We need one piece that does two jobs at the rear end of a mixer's drum shaft.

First, it's the washer under the M8 screw in the shaft's end. It has to press on a sprocket boss, 48 mm outside and 25 mm in the bore, whose face stands 1 mm proud of the shaft. Second, it tells the control when the drum is at loading and when at emptying, half a turn apart. Two inductive sensors do the reading. They are 8 mm in diameter, rated for 2 mm on mild steel, and sit on opposite sides of the axis at a radius of 62 mm. Their faces are 1.5 mm in front of the boss's face.

The boss has an M4 thread 18 mm from the axis. At loading, this thread is straight below the axis and the first sensor is level with the axis, on the left as seen from behind. The angle must not slip. Speed is 10 rpm, the space is dry, and the yearly number is 500.

A flat plate can be both washer and target. Its front face lies on the boss and so passes the sensors at 1.5 mm, inside their 2 mm range. That range holds for mild steel, so I use S235, zinc-plated.

The plate bridges the 25 mm bore while the M8 screw pulls at its middle, so it is 6 mm thick. The disc is 52 mm across and covers the whole boss. The centre hole is 9 mm.

One finger, 8 mm wide like the sensor, reaches to a radius of 68 mm. The sensor's face ends at 66 mm, so it is fully covered. One finger is enough, because the two sensors are half a turn apart.

A 4.5 mm hole, 18 mm from the axis and a quarter turn from the finger, takes an M4 screw into the boss and fixes the angle. The plate also fits turned over, though: the finger then points to the second sensor, and the control takes loading for emptying. So with the drum at loading, check that the finger stands at the first sensor before the screws are tightened. The outline is cut by laser. The small hole is narrower than the plate is thick, so it is drilled.

The part in CadQuery (millimetres):

```python
"""Flag. The shaft's rear washer; its finger passes the two position sensors.

The front face is z = 0, on the shaft's axis. At loading, -x is down and +y points to the first sensor.
"""

import cadquery as cq

CLEAR = {3: 3.4, 4: 4.5, 5: 5.5, 6: 6.6, 8: 9.0}
DRUM_BOSS = 48
FLAG_T = 6
FLAG_R = 68
FLAG_W = 8
FLAG_SCREW = -18

finger = (
    cq.Workplane("XY")
    .center(0, FLAG_R / 2)
    .rect(FLAG_W, FLAG_R)
    .extrude(FLAG_T)
    .edges("|Z")
    .fillet(3)
)

flag = (
    cq.Workplane("XY")
    .circle(DRUM_BOSS / 2 + 2)
    .extrude(FLAG_T)
    .union(finger)
    .faces(">Z")
    .workplane(origin=(0, 0, 0))
    .hole(CLEAR[8])
    .pushPoints([(FLAG_SCREW, 0)])
    .hole(CLEAR[4])
)

result = flag
```
